A prosthetic middle finger gets a skin-like cover that a user can pull on and off. Distances are in mm along the straight finger from its knuckle.

- The first phalanx is 15.4 mm wide and 15.1 mm deep, with its long edges rounded to 1.8 mm, and free to cover from 15 up to the middle joint at 40.
- Beyond it, from 49, is a fingertip cap with rounded sections: 14.6 x 15.8 mm at 59, narrowing to 12.8 x 12.4 mm near 77, and closed by a 7 mm dome. Pimples stand 0.4 mm high on its gripping side.
- The middle joint bends from 11° to 89°.
- A light spring opens the finger, with only 13 to 25 N mm at the knuckle. The cover must leave most of that.
- The fingertip presses on objects with 6.9 N.
- Neighbouring fingers stand at 20 mm pitch; stay under 19.5 mm wide.
- Indoor use, 25 a year.

With so weak an opening spring, bending stiffness and the moulded shape decide this cover. It is moulded in very soft silicone, Shore 10 A, with a general wall of 1.3 mm that thins to 0.7 mm over the middle joint. The mould's shape has the slight bend of the nearly open finger, 12° at the middle joint. Bent further, the rubber helps the spring to open the finger, and loads the drive that shuts it; it works against the spring only in the last degree.

It starts at 16 mm and is up to 18.6 mm wide. Inside it is 0.1 mm tight round the cap from 59 to 77, and 0.5 mm over the pimples, which holds it on. Over the first phalanx it is a little loose on the flats and about 0.6 mm tight at the long edges; so soft a rubber can still be pulled on. At the cap's end the room's dome is 7 mm long, like the cap's own. With the general wall inside the outer dome of 10.5 mm it would be 9.2 mm long and leave 2.2 mm of air, and the very tip would give way before it pressed. The rubber at the very tip is therefore 3.5 mm thick. On the gripping side of the fingertip the wall is about 1.6 mm thicker, as a soft pulp.

Three shallow creases cross the palm side. Two lie where the wall is thin and leave about 0.45 mm there, so tearing at these lines must be tested.

It is pressed between two mould halves over a core and stripped off it, which this soft rubber allows.

The model, in CadQuery:

```python
"""Middle sleeve."""

import math
import cadquery as cq

FINGERS = {"index": (-30.5, 84, -4.5, 4), "middle": (-10.5, 86, -0.5, 1), "ring": (9.5, 83, 4.5, 0), "little": (29.5, 78, 10, 4)}  # x, z, splay, flexion as it stands
LONG, SHORT = 40, 36  # knuckle to middle joint
JOINT_Y = -3
CRANK = (-5.7, 4)
ROD_ROOT = (3.8, 3.4)
ROD_EYE = (-4.2, 3.5)  # on the distal phalanx
ROD_L = {LONG: 40.9, SHORT: 35.8}  # the short rod keeps the little finger more bent
LINK_L = 14.4
TIP_ROWS = [(0, 9.3, 0, 7.3, 7.6, 2.8), (-0.6, 19, 7, 7.3, 7.9, 2.6), (-2.8, 29, 17, 7, 7.3, 2.4), (-6.2, 37.5, 24, 6.4, 6.2, 2.2)]  # y, z, lean, half width, half depth, fullness
TIP_DOME = 7  # of the fingertip cap
SLEEVE_WALL, SLEEVE_START, SLEEVE_DOME, SLEEVE_PULP = 1.3, 16, 10.5, 0.8
SLEEVE_THIN = 0.7  # the wall where it bends over the middle joint
DRIVE_Y = -5.5


def between(rows, at):
    """The row at a value of its first column, on a smooth curve that never overshoots the rows."""
    k = max(i for i in range(len(rows) - 1) if i == 0 or rows[i][0] <= at)
    rates = [[(v - u) / (b[0] - a[0]) for u, v in zip(a, b)] for a, b in zip(rows, rows[1:])]
    slopes = [rates[0], *([2 * p * q / (p + q) if p * q > 0 else 0 for p, q in zip(a, b)] for a, b in zip(rates, rates[1:])), rates[-1]]
    h = rows[k + 1][0] - rows[k][0]
    t = (at - rows[k][0]) / h
    return [(1 + 2 * t) * (1 - t) ** 2 * a + t * (1 - t) ** 2 * h * p + t * t * (3 - 2 * t) * b + t * t * (t - 1) * h * q for a, b, p, q in zip(rows[k], rows[k + 1], slopes[k], slopes[k + 1])]


def steps(first, last, count):
    return [first + (last - first) * k / (count - 1) for k in range(count)]


def turned(point, angle):
    x, y = point
    c, s = math.cos(math.radians(angle)), math.sin(math.radians(angle))
    return x * c - y * s, x * s + y * c


def heading(a, b):
    return math.degrees(math.atan2(b[1] - a[1], b[0] - a[0]))


def full_oval(angle, fullness):
    """A point of the unit oval: fullness 2 is a circle, 4 nearly a square."""
    c, s = math.cos(math.radians(angle)), math.sin(math.radians(angle))
    r = (abs(c) ** fullness + abs(s) ** fullness) ** (-1 / fullness)
    return r * c, r * s


def on_digit(row, angle, wall=0.0):
    """A point on a digit's section."""
    y, z, lean, half_w, half_d, fullness = row
    u, v = full_oval(angle, fullness)
    dy, dz = turned((v * (half_d - wall), 0), lean)
    return cq.Vector(u * (half_w - wall), y + dy, z + dz)


def along(rows, share):
    """A digit's section at a share of its length."""
    run = [0]
    for a, b in zip(rows, rows[1:]):
        run.append(run[-1] + math.dist(a[:2], b[:2]))
    return between([(s / run[-1], *row) for s, row in zip(run, rows)], share)[1:]


def digit(rows, dome, wall=0.0, count=9, seam=54):
    """A smooth digit through its sections, closed by a dome; with a wall, the room inside it."""
    sections = [(*r[:3], r[3] - wall, r[4] - wall, r[5]) for r in (along(rows, s) for s in steps(0, 1, count))]
    y, z, lean, half_w, half_d, fullness = sections[-1]
    for angle in (22, 42, 60, 74, 84):
        dy, dz = turned((0, (dome - wall) * math.sin(math.radians(angle))), lean)
        sections.append((y + dy, z + dz, lean, half_w * math.cos(math.radians(angle)), half_d * math.cos(math.radians(angle)), fullness))
    wires = []
    for r in sections:
        points = [on_digit(r, a) for a in range(seam, seam + 360, 18)]
        wires.append(cq.Wire.assembleEdges([cq.Edge.makeSpline(points, periodic=True, parameters=list(range(21)))]))
    return cq.Workplane(obj=cq.Solid.makeLoft(wires))


def linkage(span, flex):
    """A finger at a flexion: crank pin, nut, middle joint, the rod's eye, and the lean of the distal phalanx."""
    crank, joint = turned(CRANK, flex), turned((JOINT_Y, span), flex)
    nut = (DRIVE_Y, crank[1] - math.sqrt(LINK_L**2 - (crank[0] - DRIVE_Y) ** 2))
    reach, arm = math.dist(joint, ROD_ROOT), math.hypot(*ROD_EYE)
    to_eye = heading(joint, ROD_ROOT) - math.degrees(math.acos((reach**2 + arm**2 - ROD_L[span] ** 2) / (2 * reach * arm)))
    eye = [a + b for a, b in zip(joint, turned((arm, 0), to_eye))]
    return crank, nut, joint, eye, (to_eye - heading((0, 0), ROD_EYE)) % 360


def sleeve_rows(name, pulp=0.0):
    """A sleeve follows the proximal phalanx, then the fingertip as the finger stands."""
    flex = FINGERS[name][3]
    bend = linkage(LONG, flex)[4] - flex
    rows = [(-3.1, SLEEVE_START, 0, 9.2, 9.4, 3.3), (-3.1, 27, 0, 9.2, 9.3, 3.3), (JOINT_Y, LONG - 1, bend / 2, 9.3, 9.4, 3.1)]
    for y, z, lean, half_w, half_d, fullness in TIP_ROWS[1:]:
        dy, dz = turned((y - pulp, z), bend)
        rows.append((JOINT_Y + dy, LONG + dz, lean + bend, half_w + SLEEVE_WALL - 0.1 + pulp / 2, half_d + SLEEVE_WALL - 0.1 + pulp, fullness))
    return rows


def sleeve_skin(name):
    rows = sleeve_rows(name, SLEEVE_PULP)
    skin = digit(rows, SLEEVE_DOME, count=14)
    for share in (0.25, 0.31, 0.66):  # skin creases
        path = cq.Edge.makeSpline([on_digit(along(rows, share), a, -0.35 - 0.5 * (abs(a - 270) / 75) ** 4) for a in steps(195, 345, 11)])
        start = cq.Plane(origin=path.positionAt(0), normal=path.tangentAt(0))
        skin = skin.cut(cq.Workplane(start).circle(0.6).sweep(path))
    return skin


def sleeve_room(name):
    more = SLEEVE_WALL - SLEEVE_THIN
    rows = [(*r[:3], r[3] + more, r[4] + more, r[5]) if k in (1, 2) else r for k, r in enumerate(sleeve_rows(name))]
    return digit(rows, TIP_DOME + SLEEVE_WALL, SLEEVE_WALL, count=14)  # the room's dome is as long as the cap's


name = "middle"

result = sleeve_skin(name).cut(sleeve_room(name))
```
